Two door hoops of 25 mm steel tube stand on a one-off passenger pod, and each of their four feet stands in an open steel channel. The channel is 92 mm wide outside, 3 mm thick and 24 mm high, open at the top. The tube passes through its base 8 mm off the channel's centreline, leaning 3.6 degrees along the channel. A visitor pulling on the top of a hoop with 250 N, 660 mm above the channel, puts up to 165 N m into one foot, which the thin base alone can't hold. Design what makes that foot stiff; everything here is welded and then coated.

A tube welded only into a 3 mm base would bend that base like a lid. This flat plate closes the channel's top, so the tube is held at two levels 24 mm apart. The 165 N m then becomes a pair of forces of about 6,900 N in the planes of the two sheets, where they are stiff.

The plate is 92 mm wide, to reach the outer edges of both channel walls for welding. It is 70 mm long, which leaves 22 mm beside the hole. It is laser-cut from 3 mm S235, like the channel.

The hole is 25.6 mm, set 8 mm off centre. Leaning 3.6 degrees through 3 mm of plate, the tube needs 25.2 mm, so the plate slips over its foot from below, before the hoop is set in the channel, and still leaves a narrow gap to weld.

The model, in OpenSCAD:

```openscad
// Core plate. Closes the bridge over a hoop's foot, which is so welded at two levels.

$fn = 96;

CORE_D = 25;
CORE_X = 640; // its foot
BRIDGE_X = 648;
BRIDGE_W = 92;
BRIDGE_T = 3;
PLATE_L = 70;
CORNER_R = 2;

eps = 0.01;

module rounded_outline(size, r) {
    offset(r = r)
        offset(delta = -r)
            square(size, center = true);
}

difference() {
    linear_extrude(BRIDGE_T)
        rounded_outline([BRIDGE_W, PLATE_L], CORNER_R);

    translate([CORE_X - BRIDGE_X, 0, -eps])
        cylinder(d = CORE_D + 0.6, h = BRIDGE_T + 2 * eps);
}
```
